- Job: enclose and carry a four-stage gear train between a motor and a machine plate. Datum: motor joint face, z = 0; rotor axis at x, y = 0, 0.
- Motor: 65 mm h7 spigot, 3 mm high, with a 1.5 mm O-ring at its root; two M3 screws on a 74 mm circle at 55° and 235°.
- Machine: 70 mm square face at z = 45; boss 32 x 2 mm at (0, 15); four M5 bolts on an 82 mm circle.
- Bushes from z = 36: 8 x 4 mm at (-4.33, -12.58) and (10.06, -11.95); 10 x 6 mm at (16.05, 3.75), loaded to 373 N. Thrust washers 0.5 mm thick, 8 and 12 mm across.
- Output at (0, 15): bearing 24 x 6 mm from z = 35.8, 650 N; seal 18 x 4 mm from z = 42.
- Inner plate, seated at z = 6.5: M3 screws at 168° and 340°, 3 mm dowels at 190° and 276°, on a 56.5 mm circle.
- Wheels sweep 29.6 mm from the rotor axis.
- 30,000 yearly; greased.

Every shaft position depends on this part, so register, bearing seats and dowel holes are machined in one set-up. The body is an A380 die casting. Four slides form its outside, which therefore stays square without draft.

The gear room starts 63.8 mm across and narrows by 1.5° a side, which still clears the 29.6 mm sweep. Near the front wall, bosses with 2.4 mm walls carry the bushes and the output bearing. Ribs tie them together and to the wall, because the bearing brings 650 N.

Each bush sits 1 mm below its boss face. The nest above it holds the thrust washer while the shafts are loaded from the open side.

Solid corners would be thick lumps of metal, so they are cored from the joint face to 4 mm short of the mounting face, with 1.8 mm outer walls and a boss left round each joining screw's thread. A 1.6 mm bevel in the mouth squeezes the O-ring.

CAD program (build123d, mm):

```python
"""Gear case."""

import math
from typing import NamedTuple
from build123d import *

def polar(radius, angle, about=(0, 0)):
    return (about[0] + radius * math.cos(math.radians(angle)), about[1] + radius * math.sin(math.radians(angle)))


SQUARE = 70
CORNER_R = 5
CASE_L = 45
BOSS_D = 32
BOSS_H = 2
OFFSET = 15  # output axis above the rotor's
OUTPUT_D = 10  # h7
BOSS_Z = CASE_L + BOSS_H
LEAD_IN = 0.4  # chamfer of seats and bores
EDGE = 0.3  # chamfer of the smaller holes
SNUG = 0.02  # the dowels' holes, under the dowels' size
DRAFT = 1.5
STEEP_DRAFT = 3  # short bosses and ribs
CAST_R, FLOOR_R = 1.2, 0.6


class Ring(NamedTuple):
    bore: float
    outer: float
    width: float


OUTPUT_BEARING = Ring(12, 24, 6)  # 6901: it passes clear over keyway and seal track, and bears 650 N of its 1,460
OUTPUT_SEAL = Ring(OUTPUT_D, 18, 4)
SMALL_BUSH = Ring(4, 8, 4)
LARGE_BUSH = Ring(6, 10, 6)
SMALL_WASHER = Ring(4, 8, 0.5)  # DIN 988
LARGE_WASHER = Ring(6, 12, 0.5)  # DIN 988
WASHER_ON = {SMALL_BUSH: SMALL_WASHER, LARGE_BUSH: LARGE_WASHER}
DOWEL_D = 3
PLATE_SCREW_D = 3
JOIN_SCREW_D = 3
BOLT_CIRCLE = 82
BOLT_HOLE = 5.5
BOLTS_AT = [polar(BOLT_CIRCLE / 2, angle) for angle in (45, 135, 225, 315)]
JOIN_CIRCLE = 74
JOIN_SCREWS_AT = [polar(JOIN_CIRCLE / 2, angle) for angle in (55, 235)]
SPIGOT_D = 65
BEVEL = 1.6  # in the case's mouth; it squeezes the cord by a fifth
WALL = 2.5


class Gear(NamedTuple):
    module: float
    teeth: int
    shift: float
    helix: float = 0  # + is right-handed

    @property
    def pitch_r(self):
        return self.module * self.teeth / 2 / math.cos(math.radians(self.helix))

    @property
    def tip_d(self):
        return 2 * (self.pitch_r + self.module * (1 + self.shift))

    def twist(self, length):
        return math.degrees(length * math.tan(math.radians(self.helix)) / self.pitch_r)


class Stage(NamedTuple):
    """One mesh. The wheel's shift is the pinion's, negative, so the centre distance stays standard."""

    pinion: Gear
    teeth: int
    width: float
    bore: float

    @property
    def wheel(self):
        return Gear(self.pinion.module, self.teeth, -self.pinion.shift, -self.pinion.helix)

    @property
    def centres(self):
        return self.pinion.pitch_r + self.wheel.pitch_r

    @property
    def ratio(self):
        return self.teeth / self.pinion.teeth


STAGE_1 = Stage(Gear(0.5, 10, 0.4, 20), teeth=40, width=4, bore=6)
STAGE_2 = Stage(Gear(0.6, 16, 0.2), teeth=32, width=5, bore=6)
STAGE_3 = Stage(Gear(0.7, 12, 0.35), teeth=36, width=7, bore=9)
STAGE_4 = Stage(Gear(0.8, 14, 0.3), teeth=35, width=10, bore=10.5)  # 4 x 2 x 3 x 2.5 = 60


def heading(start, end):
    return math.degrees(math.atan2(end[1] - start[1], end[0] - start[0]))


def between(first, to_first, second, to_second):
    """The axis that lies at these centre distances from two others."""
    apart = math.dist(first, second)
    corner = math.acos((to_first**2 + apart**2 - to_second**2) / (2 * to_first * apart))
    return polar(to_first, heading(first, second) - math.degrees(corner), first)


ROTOR_AT = (0, 0)
OUTPUT_AT = (0, OFFSET)
A_AT = polar(STAGE_1.centres, 251)
B_AT = polar(STAGE_2.centres, 2.5, A_AT)
C_AT = between(B_AT, STAGE_3.centres, OUTPUT_AT, STAGE_4.centres)
WHEEL_GAP = 0.6
END_PLAY = 0.3
WHEEL_1_Z = 5.2
WHEEL_2_Z = WHEEL_1_Z + STAGE_1.width + WHEEL_GAP
WHEEL_3_Z = WHEEL_2_Z + STAGE_2.width + WHEEL_GAP
WHEEL_4_Z = WHEEL_3_Z + STAGE_3.width + WHEEL_GAP + END_PLAY  # these two can float toward each other
OUTPUT_COLLAR_H = 2.5
OUTPUT_BEARING_Z = WHEEL_4_Z + STAGE_4.width + OUTPUT_COLLAR_H
FRONT_WALL_Z = CASE_L - WALL
DECK_Z = 35  # faces of the bosses on the front wall
CAVITY_D = 63.8
BOSS_WALL, RIB_W = 2.4, 2.4
RIBS = [(A_AT, B_AT, 6), (B_AT, C_AT, RIB_W), (A_AT, OUTPUT_AT, RIB_W), (A_AT, polar(SQUARE, 225), RIB_W), (OUTPUT_AT, (0, SQUARE), 22)]
OUTPUT_SEAL_Z = BOSS_Z - 1 - OUTPUT_SEAL.width
OUTPUT_HOLE = 11.5
BUSH_SHOULDER, BUSH_RELIEF = 0.7, 1
WASHER_NEST = 1  # the case's bushes lie so much below the deck, and their thrust washers are caught by the rim in the nest above
LUG_CIRCLE, LUG_R = 56.5, 3
SCREWS_AT = [polar(LUG_CIRCLE / 2, angle) for angle in (168, 340)]
DOWELS_AT = [polar(LUG_CIRCLE / 2, angle) for angle in (190, 276)]  # unevenly spaced: the plate fits one way only
TAP_DEPTH, TAP_DRILL, TAP_DRILLED = 8, 2.5, 9.5
DOWEL_DEPTH, DOWEL_DRILL, DOWEL_DRILLED = 5, 2.8, 5.8
CORNER_WALL, CORNER_LAND = 1.8, 1.3  # each corner is cored from the joint face: its wall outside, and beside the bevel
CORNER_FLOOR_Z = CASE_L - 4
CORNER_DRAFT = 1.2
JOIN_BOSS_R = 3  # round the joining screws' threads
PLATE_BOSS_Z = 0.5
PLATE_TOP = PLATE_BOSS_Z + LARGE_BUSH.width
BUSHES = [(A_AT, SMALL_BUSH), (B_AT, SMALL_BUSH), (C_AT, LARGE_BUSH)]
ON_FLOOR = (Align.CENTER, Align.CENTER, Align.MIN)


def section(points):
    """Half of a round piece's section, from (radius, z) corners; a third number rounds that corner."""
    with BuildSketch(Plane.XZ) as half:
        Polygon(*[point[:2] for point in points], align=None)
        for point in points:
            if len(point) > 2:
                fillet(half.vertices().sort_by_distance((*point[:2], 0))[0], point[2])
    return half.sketch


def bore_at(at, z, points):
    """Cuts a round hole of that section into the piece that is being built."""
    revolve(Pos(*at, z) * section(points), Axis((*at, 0), (0, 0, 1)), mode=Mode.SUBTRACT)


def lean(depth, draft):
    return depth * math.tan(math.radians(draft))


def bush_seat(bush):
    """A blind seat from z = 0 up: lead-in, the washer's nest, shoulder, and the tip of the cored hole as room for grease."""
    r, depth, core = bush.outer / 2, WASHER_NEST + bush.width, bush.outer / 2 - BUSH_SHOULDER
    nest = WASHER_ON[bush].outer / 2
    step = [(nest, WASHER_NEST), (r + EDGE, WASHER_NEST), (r, WASHER_NEST + EDGE)] if nest > r else []
    return [(0, 0), (nest + EDGE, 0), (nest, EDGE), *step, (r, depth), (core, depth), (core - lean(BUSH_RELIEF, STEEP_DRAFT), depth + BUSH_RELIEF), (0, depth + BUSH_RELIEF)]


def blind_hole(size, depth, drill, drilled):
    """A reamed or tapped hole from z = 0 up, with its lead-in and the drilled hole beyond it."""
    return [(0, 0), (size / 2 + EDGE, 0), (size / 2, EDGE), (size / 2, depth), (drill / 2, depth), (drill / 2, drilled), (0, drilled + lean(drill / 2, 20))]


def corners(sketch):
    """The vertices at which a sketch's outline breaks."""
    def breaks(vertex):
        ways = [edge.tangent_at(end) for edge in sketch.edges() for end in (0, 1) if (edge @ end - Vector(vertex)).length < 1e-4]
        return abs(ways[0].dot(ways[1])) < 0.999
    return sketch.vertices().filter_by(breaks)


def case_cavity(inset=0, bosses=False):
    """The gear room across Z, between the plate's lugs; near the front wall, between bosses and ribs too."""
    with BuildSketch() as room:
        Circle(CAVITY_D / 2 - inset)
        for lug in (*SCREWS_AT, *DOWELS_AT):
            with Locations(Location(lug, heading(ROTOR_AT, lug))):
                SlotCenterPoint((LUG_R, 0), (0, 0), 2 * (LUG_R + inset), mode=Mode.SUBTRACT)
        if bosses:
            for at, ring in (*BUSHES, (OUTPUT_AT, OUTPUT_BEARING)):
                with Locations(at):
                    Circle(ring.outer / 2 + BOSS_WALL, mode=Mode.SUBTRACT)
            for start, end, width in RIBS:
                with Locations(Location(start, heading(start, end))):
                    Rectangle(math.dist(start, end), width, align=(Align.MIN, Align.CENTER), mode=Mode.SUBTRACT)
        fillet(corners(room), CAST_R)
    return room.sketch


def cored(outline, z, depth, angle):
    """A core of that outline at z, which narrows upward by its draft."""
    with BuildPart() as core:
        extrude(Pos(Z=z) * outline, depth, dir=(0, 0, 1))
        draft(core.faces().filter_by(Plane.XY, reverse=True), Plane.XY.offset(z), angle)
    return core.part


def front_pockets():
    """Between the bosses and ribs, from the deck to the front wall."""
    rooms = case_cavity(lean(DECK_Z - PLATE_TOP, DRAFT) + 0.15, bosses=True)
    with BuildPart() as pockets:
        for room in rooms.faces():
            add(cored(room, DECK_Z, FRONT_WALL_Z - DECK_Z, STEEP_DRAFT))
        fillet(pockets.edges().group_by(Axis.Z)[-1], FLOOR_R)
    return pockets.part


def output_bore():
    """The seats of the output's bearing and seal, from the deck to the boss's face."""
    bearing, seal = OUTPUT_BEARING.outer / 2, OUTPUT_SEAL.outer / 2
    shoulder, lip = OUTPUT_BEARING_Z + OUTPUT_BEARING.width, OUTPUT_SEAL_Z + OUTPUT_SEAL.width
    return [
        (0, DECK_Z), (bearing + LEAD_IN, DECK_Z), (bearing, DECK_Z + LEAD_IN), (bearing, shoulder), (seal + EDGE, shoulder),
        (seal, shoulder + EDGE), (seal, lip), (OUTPUT_HOLE / 2, lip), (OUTPUT_HOLE / 2, BOSS_Z), (0, BOSS_Z),
    ]


def corner_cores(stock=0):
    """The pockets that hollow the four corners up to the front wall, and leave a boss for each joining screw."""
    grown = lean(stock, CORNER_DRAFT)
    with BuildSketch() as pockets:
        side = SQUARE - 2 * (CORNER_WALL - grown)
        RectangleRounded(side, side, CORNER_R - CORNER_WALL + grown)
        Circle(SPIGOT_D / 2 + BEVEL + CORNER_LAND - grown, mode=Mode.SUBTRACT)
        for x, y in JOIN_SCREWS_AT:
            SlotCenterPoint((x / 2, y), (x, y), 2 * (JOIN_BOSS_R - grown), mode=Mode.SUBTRACT)
        fillet(corners(pockets), CORNER_WALL + grown)
    with BuildPart() as cores:
        for pocket in pockets.faces():
            add(cored(pocket, -stock, CORNER_FLOOR_Z + stock, CORNER_DRAFT))
    return cores.part


mouth = SPIGOT_D / 2
with BuildPart() as case:
    with BuildSketch():
        RectangleRounded(SQUARE, SQUARE, CORNER_R)  # four slides form the sides, so they need no draft
    extrude(amount=CASE_L)
    with Locations((*OUTPUT_AT, CASE_L)):
        Cylinder(BOSS_D / 2, BOSS_H, align=ON_FLOOR)
    bore_at(ROTOR_AT, 0, [(0, 0), (mouth + BEVEL, 0), (mouth, BEVEL), (mouth, PLATE_TOP), (0, PLATE_TOP)])
    add(cored(case_cavity(), PLATE_TOP, DECK_Z - PLATE_TOP, DRAFT), mode=Mode.SUBTRACT)
    add(front_pockets(), mode=Mode.SUBTRACT)
    bore_at(OUTPUT_AT, 0, output_bore())
    for at, bush in BUSHES:
        bore_at(at, DECK_Z, bush_seat(bush))
    for at in SCREWS_AT:  # M3
        bore_at(at, PLATE_TOP, blind_hole(PLATE_SCREW_D, TAP_DEPTH, TAP_DRILL, TAP_DRILLED))
    for at in DOWELS_AT:
        bore_at(at, PLATE_TOP, blind_hole(DOWEL_D - SNUG, DOWEL_DEPTH, DOWEL_DRILL, DOWEL_DRILLED))
    add(corner_cores(), mode=Mode.SUBTRACT)
    for at in JOIN_SCREWS_AT:  # M3
        bore_at(at, 0, blind_hole(JOIN_SCREW_D, TAP_DEPTH, TAP_DRILL, TAP_DRILLED))
    with Locations(BOLTS_AT):
        Cylinder(BOLT_HOLE / 2, CASE_L, align=ON_FLOOR, mode=Mode.SUBTRACT)

result = case.part
```
